At 300 a year, we need a rail that joins two corner posts at the foot of a welded cabinet frame. The posts are 38.1 mm square and their facing sides are 1,000.76 mm apart. The rail is welded to both and lies flush with them: its underside is level with the posts' feet, and a floor sheet lies on it 38.1 mm higher. It carries half of that floor and the electrical gear on it, about 250 N spread along its length. The finished frame is powder coated and stands in a workshop with coolant mist.

The posts and the floor fix the outside at 38.1 mm square, so what remains is the wall. Square S235 tube, sawn to 1,000.76 mm, welds straight to the posts.

With a 2 mm wall and the tube's rounded corners the section modulus is 3,180 mm³. The load gives 250 x 1.0 / 8 = 31 N m at mid-span, which is 9.8 MPa, and the rail sags about 0.26 mm. Strength would allow a thinner wall, but 2 mm is easier to weld without burning through.

The posts close both ends of the tube. Air heated by the last weld would then blow out through the molten metal, so one wall has a 4.2 mm vent at mid-length. The rail is fitted with the vent facing down, where water can drain and none can collect.

The model, in CadQuery:

```python
"""Base rail, drawn upright: its length runs along z from one end, and the vent faces -Y, which is down in the cabinet."""

import cadquery as cq

WIDTH = 1080
SKIN = 1.52
BOX = 38.1
BOX_WALL = 2
VENT = 4.2
IN_X = WIDTH / 2 - SKIN
POST_X = IN_X - BOX / 2


def box_tube(length):
    bore = BOX - 2 * BOX_WALL
    outer = cq.Workplane("XY").rect(BOX, BOX).extrude(length).edges("|Z").fillet(BOX_WALL + 1)
    inner = cq.Workplane("XY").rect(bore, bore).extrude(length).edges("|Z").fillet(1)
    return outer.cut(inner)


def make_rail(length):
    vent = cq.Workplane("XZ", origin=(0, -BOX / 2, length / 2)).circle(VENT / 2).extrude(-BOX_WALL)
    return box_tube(length).cut(vent)


BASE_RAIL_L = 2 * POST_X - BOX

result = make_rail(BASE_RAIL_L)
```
